A robot's depth camera looks out through a hole in its dark plastic visor. The hole is far larger than the lenses and shows the inside of the machine. This part fills it. Depths are from the visor's outer face.

- Visor: 3.5 mm thick. The hole has round ends, 100 × 38 mm.
- Camera: fixed to the frame, not to the visor. Its front is 12 mm deep. Four lenses, 9 mm across, lie in a row at 8 and 26 mm either side of the middle.
- Every lens must see 45 degrees to each side, and 30 degrees up and down.
- No screw may show. It is fitted from behind, before the visor goes onto the machine.
- Stray light must not reach the lenses.
- Number needed: 2,000 a year.

I make it a shallow funnel, moulded in black ABS, which keeps reflections off the lenses. The body is 99.8 × 37.8 mm and fills the hole flush but for the tape's thickness, with 0.1 mm all round. Behind the visor a flange reaches 4 mm further on every side. Double-sided tape on it holds the part, so no screw shows. The drawing leaves no room for the tape, so it must be thin: at 0.1 mm it sets the face back by only as much.

The funnel's walls lean 20 degrees inward to a floor 7 mm deep, with a 78 × 16 mm window. The view sets these sizes. From the centre of an outer lens, the funnel's mouth cuts in at about 61 degrees to the side. Up and down it cuts in at about 54 degrees. From the lens's rim, the window cuts in at 35 degrees up and down, which is still enough.

The back ends at 9 mm depth, 3 mm short of the camera. The visor can therefore sit a little off, or flex, without the hard plastic touching it. Left open, this gap would let light from the robot's lamps, which sit inside the head just above, reach the lenses. So a ring of soft black self-adhesive foam is stuck on the back, round the window, before the part is fitted. It is 3 mm wide and 4 mm thick, and the camera squeezes it to 3 mm, so it still closes the gap if the visor sits nearly 1 mm too far out. Its outside, 84 × 22 mm, lies wholly on the camera's front, which is 90 × 24 mm. Its opening is as large as the window and nearer the lenses, so it takes nothing from the view. The sloping walls also release easily from the mould, which needs no slides.

CAD program (build123d, mm):

```python
"""Camera bezel."""

from build123d import *

WALL = 3.5
DRAFT = 1
BEZEL = (100, 38)
LENS = (78, 16)
UP = (0, 0, 1)
DOWN = (0, 0, -1)
LEFT = (1, 0, 0)
CUT = Mode.SUBTRACT


def rounded(width, length, radius, plane=Plane.XY, centre=(0, 0)):
    with BuildSketch() as sketch:
        with Locations(centre):
            if 2 * radius < min(width, length):
                RectangleRounded(width, length, radius)
            else:
                SlotOverall(max(width, length), min(width, length), rotation=90 * (length > width))
    return plane * sketch.face()


def prism(face, height, taper=0.0):
    with BuildPart() as part:
        extrude(face, height, taper=taper)
    return part.part


def slab(width, length, radius, z0, z1, taper=0.0, centre=(0, 0)):
    """A block with round corners that has its size at z0 and narrows toward z1."""
    plane = Plane((*centre, z0), x_dir=LEFT, z_dir=UP if z1 > z0 else DOWN)
    return prism(rounded(width, length, radius, plane), abs(z1 - z0), taper)


width, height = BEZEL
with BuildPart() as bezel:
    add(slab(width + 8, height + 8, 30, -WALL - 2, -WALL))  # flange, taped behind the visor
    add(slab(width - 0.2, height - 0.2, 20, -WALL, 0, DRAFT))
    add(slab(width - 2, height - 2, 20, -WALL - 2, -9, 20))
    add(slab(width - 4, height - 4, 20, 0.5, -7, 20), mode=CUT)
    add(slab(*LENS, 10, -10, -6), mode=CUT)  # window; a foam ring, 3 wide and 4 thick, is stuck round it on the back

result = bezel.part
```
